A robot's vertical arm needs an end stop at its top, to catch it at the foot of its stroke. Fitters also let the arm down on this stop before they take the motor off.

The arm is an aluminium profile, 64 mm wide and 70 mm deep. Four round channels of 6.8 mm run its full length, 21 mm either side of the middle, 30 and 59 mm behind the front face. The stop lands on a fixed edge 43 mm in front of that face and 20 mm left of the middle. Use our standard buffer: 20 mm across, with an M6 stud 9 mm long.

The arm and its payload weigh 45 kg, and the drive may push down with another 1,100 N. 400 a year.

The buffer stands out in front of the profile, so this is a short cantilever carrying 441 + 1,100 = 1,540 N. Its lever is 73 mm to the front pair of screws.

I cut it by laser from 15.9 mm S355. Through the front screw holes 49 mm of width is left, so the stress is 1,540 x 73 / (49 x 15.9² / 6) = about 55 MPa. A plate half as thick would see over 200 MPa whenever the drive pushes fully against the stop.

Four M8 screws go into threads cut in the profile's channels. The front pair takes about 2 kN each as the cap tries to tip on its rear edge. The nose narrows to 28 mm, which leaves 4 mm round the buffer, and its stud screws into a tapped M6 hole.

CAD program (FreeCAD, mm):

```python
"""Mast cap."""

import FreeCAD as App
import Part
from FreeCAD import Vector

PLATE_MID = 15.875
PLATE = 19.05
CLEAR = {3: 3.4, 4: 4.5, 5: 5.5, 6: 6.6, 8: 9, 10: 11}
GUIDE_Y_HEIGHT = 36
SEAT = 2.5
MAST_W = 64
MAST_D = 70
MAST_PORTS = [(s * 21, y) for y in (30, 59) for s in (-1, 1)]
MAST_CAP_NOSE, TOP_BUFFER_X = -57, -20


def drill(shape, points, d, depth):
    return shape.cut([Part.makeCylinder(d / 2, depth, Vector(x, y, 0)) for x, y in points])


def slab(corners, thickness, radius):
    points = [Vector(x, y, 0) for x, y in corners]
    outline = Part.Face(Part.makePolygon(points + points[:1]))
    solid = outline.extrude(Vector(0, 0, thickness))
    uprights = [e for e in solid.Edges if e.BoundBox.ZLength > thickness / 2]
    return solid.makeFillet(radius, uprights)


MAST_Y = PLATE - SEAT + GUIDE_Y_HEIGHT
TOP_BUFFER = (TOP_BUFFER_X, PLATE / 2 - MAST_Y)


def make_mast_cap():
    """The stop at the foot of the stroke. The arm is let down on it before its motor or gearbox is drawn off."""
    half, neck = MAST_W / 2, TOP_BUFFER_X + 14
    cap = slab([(-half - 2, MAST_CAP_NOSE), (neck, MAST_CAP_NOSE), (half + 1, -24), (half + 1, MAST_D), (-half - 2, MAST_D)], PLATE_MID, 5)
    cap = drill(cap, MAST_PORTS, CLEAR[8], PLATE_MID)
    cap = drill(cap, [TOP_BUFFER], 6, PLATE_MID)
    return cap


result = make_mast_cap()
Part.show(result)
```
